A robot cart runs along a guardrail on rollers, and this arm holds one of its rear rollers out from the frame. It starts at the flat side of a 40 mm square steel post, whose corners are rounded to 5 mm. A 6 mm steel bracket is welded to its front face, between 158 and 211 mm out from the post, and puts the roller's axis 37 mm ahead of that face, with the roller's middle 41 mm below the bracket's. The rail lies 254 mm from the post, and nothing but the roller may touch it. Reckon with 450 N from the rail, straight towards the post. Sixty a year, for outdoor use.

The rail pushes along the arm but beside it, so the arm bends as well as being squeezed. In a 35 x 35 x 2 mm square tube the push acts 37 + 17.5 = 54.5 mm ahead of the axis and 41 mm below it. That gives 24.5 and 18.5 N m, together about 17 MPa in bending, and the direct load adds less than 2. Strength is not what sets the size.

Welding does. The post's flat is 30 mm wide between its rounded corners. A 35 mm tube gets plain fillets above and below; its sides stand 2.5 mm out over the roundings, where the weld has a gap of up to 0.7 mm to fill. At the sides of a 40 mm tube that gap would be 5 mm. The 35 mm tube's flat face also takes the bracket without any fitting. S235 matches both neighbours.

The length is 217.5 mm: 7 mm past the bracket, so its weld can end on sound metal, and still 37 mm short of the rail, which leaves room for an end plug. One saw cut at each end makes it, with no holes.

The part in FreeCAD (millimetres):

```python
"""Rear guide arm. It runs along y from the post's face at y = 219.5; x points forward and z up."""

import FreeCAD as App
import Part
from FreeCAD import Vector

FRAME_Y = (-120.5, 219.5)
GUIDE = 35
GUIDE_WALL = 2
GUIDE_Y = (-118, 437)


def block(size, ys, r):
    """A square block along y, centred on the y axis; its edges along y are rounded."""
    start, end = ys
    box = Part.makeBox(size, end - start, size, Vector(-size / 2, start, -size / 2))
    return box.makeFillet(r, [e for e in box.Edges if e.BoundBox.YLength > 1])


def square_tube(size, wall, span):
    return block(size, span, 2 * wall).cut(block(size - 2 * wall, span, wall))


arm = square_tube(GUIDE, GUIDE_WALL, (FRAME_Y[1], GUIDE_Y[1]))

result = arm
Part.show(result)
```
